The vehicle behind measures its distance by a light beam on a reflective face at this vehicle's tail. With the face's middle as datum, the beam arrives 26 mm above it, and wanders by about 25 mm at 6 m. When the vehicle ahead starts into a curve, the face turns by up to 33° and shifts 97 mm sideways, and it should still be hit. It is held by M6 studs at 68 mm to each side, 45 mm below and 80 mm above, on a plate only 176 mm wide. Keep within 110 mm above the datum, 400 mm to each side and 70 mm behind the face. 60 a year.

The curve sets the width. Turned by 33°, a face 780 mm wide still shows 327 mm to each side, well beyond the 97 mm shift and the beam's wander. The height is 210 mm, which leaves 79 mm above the beam and 5 mm under the upper limit.

So wide a face overhangs its support by about 300 mm on each side. I make it from 3 mm S235 sheet and fold the lower edge back, 26 mm deep, so that it doesn't flutter. The depth stays far inside the 70 mm allowed.

Four 6 mm holes take pressed-in studs, whose heads end flush, so the reflective sheet lies flat over them. The blank is laser-cut and its edges are broken by 0.3 mm, since hands hold this plate when it is fitted.

The model, in build123d:

```python
"""Target plate."""

import math
from collections import namedtuple
from functools import cache
from build123d import *

TARGET_W = 780
TARGET_H = 210
TARGET_T = 3
TARGET_STUDS = [(y, z) for y in (-68, 68) for z in (-45, 80)]
Z = Vector(0, 0, 1)
CUT = Mode.SUBTRACT
EDGE_BREAK = 0.3  # on cut edges that hands meet, where a piece is too large to tumble


def mirrored(half):
    """The whole outline of a half that lies at x > 0."""
    return [*half, *[(-x, *rest) for x, *rest in reversed(half)]]


def outline(points, holes=(), plane=Plane.XY):
    """A sketch through corners (x, y) or (x, y, radius), less round holes (x, y, d)."""
    with BuildSketch(plane) as sketch:
        Polygon(*[p[:2] for p in points], align=None)
        for x, y, *r in points:
            if r and r[0]:
                fillet(sketch.vertices().sort_by_distance((x, y, 0))[0], r[0])
        for x, y, d in holes:
            with Locations((x, y)):
                Circle(d / 2, mode=CUT)
    return sketch.sketch


Flange = namedtuple("Flange", "start end points holes angle next", defaults=((), 90, None))
Sheet = namedtuple("Sheet", "t r points holes flanges")


def plain_flange(start, end, length, holes=(), r=0, angle=90, next=None):
    w = math.dist(start, end)
    return Flange(start, end, [(0, 0), (w, 0), (w, length, r), (0, length, r)], holes, angle, next)


def fold(sheet, flange, plane=Plane.XY):
    a, b = (plane.from_local_coords(p) for p in (flange.start, flange.end))
    along, up, angle = (b - a).normalized(), plane.z_dir, math.radians(flange.angle)
    centre = a + up * (sheet.t + sheet.r)
    revolve(Face(Wire.make_polygon([a, b, b + up * sheet.t, a + up * sheet.t])), Axis(centre, along), flange.angle)
    normal = up * math.cos(angle) - up.cross(along) * math.sin(angle)
    leaf = Plane(centre - normal * (sheet.t + sheet.r), along, normal)
    extrude(outline(flange.points, flange.holes, leaf), sheet.t, normal)
    if flange.next:
        fold(sheet, flange.next, leaf)


def folded(sheet):
    extrude(outline(sheet.points, sheet.holes), sheet.t, Z)
    for flange in sheet.flanges:
        fold(sheet, flange)


def break_edges(part, flanges=()):
    """Breaks the outline of a plate's two faces; on a folded sheet the break runs on round its flanges."""
    bends = [(Vector(flange.start) + Vector(flange.end)) / 2 for flange in flanges]
    rim = [edge for face in part.faces().sort_by(SortBy.AREA)[-2:] for edge in face.outer_wire().edges()]
    chamfer([edge for edge in rim if all(math.dist((bend.X, bend.Y), (edge.center().X, edge.center().Y)) > 0.1 for bend in bends)], EDGE_BREAK)


TARGET_FOLD = 2 * TARGET_T - TARGET_H / 2
TARGET = Sheet(TARGET_T, TARGET_T, mirrored([(TARGET_W / 2, TARGET_FOLD), (TARGET_W / 2, TARGET_H / 2, 3)]), [(y, z, 6) for y, z in TARGET_STUDS],
               [plain_flange((TARGET_W / 2, TARGET_FOLD), (-TARGET_W / 2, TARGET_FOLD), 20, r=4)])


@cache
def make_target_plate():
    with BuildPart() as target:
        folded(TARGET)
        break_edges(target, TARGET.flanges)
    return target.part


result = make_target_plate()
```
